A toy quadcopter holds its height by a small air-pressure sensor on its circuit board. Gusts from the propellers and light falling on the chip both upset the reading. Your part stands on the board round the sensor and keeps them off from the sides; a pad cut to the same outline will be stuck on top to close it.

Taking the sensor's centre as datum, the chip with its solder fits in a square of 2.8 mm and is under 1.2 mm high. The nearest parts on the board stand 3.9 mm away on one side and 4.9 mm on the other. The sensor must still feel slow changes of pressure. There is no load but the part's own weight and the shock of a 1 m fall. It is placed by hand, indoors, 200,000 a year.

Air has to get through slowly but not in gusts, and a rigid cap would need a tuned hole for that. Open-celled foam does it by itself, blocks light, and weighs next to nothing. It is die-cut from self-adhesive strip, so it needs no fastener and no mould.

The hole is 3.2 square, which leaves 0.2 at each side of the chip and its solder and 0.08 at the corners of their square, so the foam clears the sensor when the hole is centred on it. Set further off by hand, it touches the chip's side, but only lightly, as it is soft. The outside is 5.2 square, giving a wall of 1.0 all round and at least 1.3 to the nearest neighbour for placing by hand. At 1.5 thick it stands above the chip, so the pad on top doesn't touch it. The outer corners are rounded to 1 and the hole's to 0.5. Cut without the hole, the same outline makes the closing pad.

CAD program (CadQuery, mm):

```python
"""Barometer collar. A collar round the barometer and a pad over it keep off the propellers' wash and the light"""

import cadquery as cq

FOAM_W = 5.2
FOAM_R = 1
FOAM_T = 1.5
FOAM_HOLE = 3.2
collar = True

foam = (
    cq.Workplane("XY")
    .rect(FOAM_W, FOAM_W)
    .extrude(FOAM_T)
    .edges("|Z")
    .fillet(FOAM_R)
)
if collar:
    hole = (
        cq.Workplane("XY")
        .rect(FOAM_HOLE, FOAM_HOLE)
        .extrude(FOAM_T)
        .edges("|Z")
        .fillet(FOAM_R / 2)
    )
    foam = foam.cut(hole)

result = foam
```
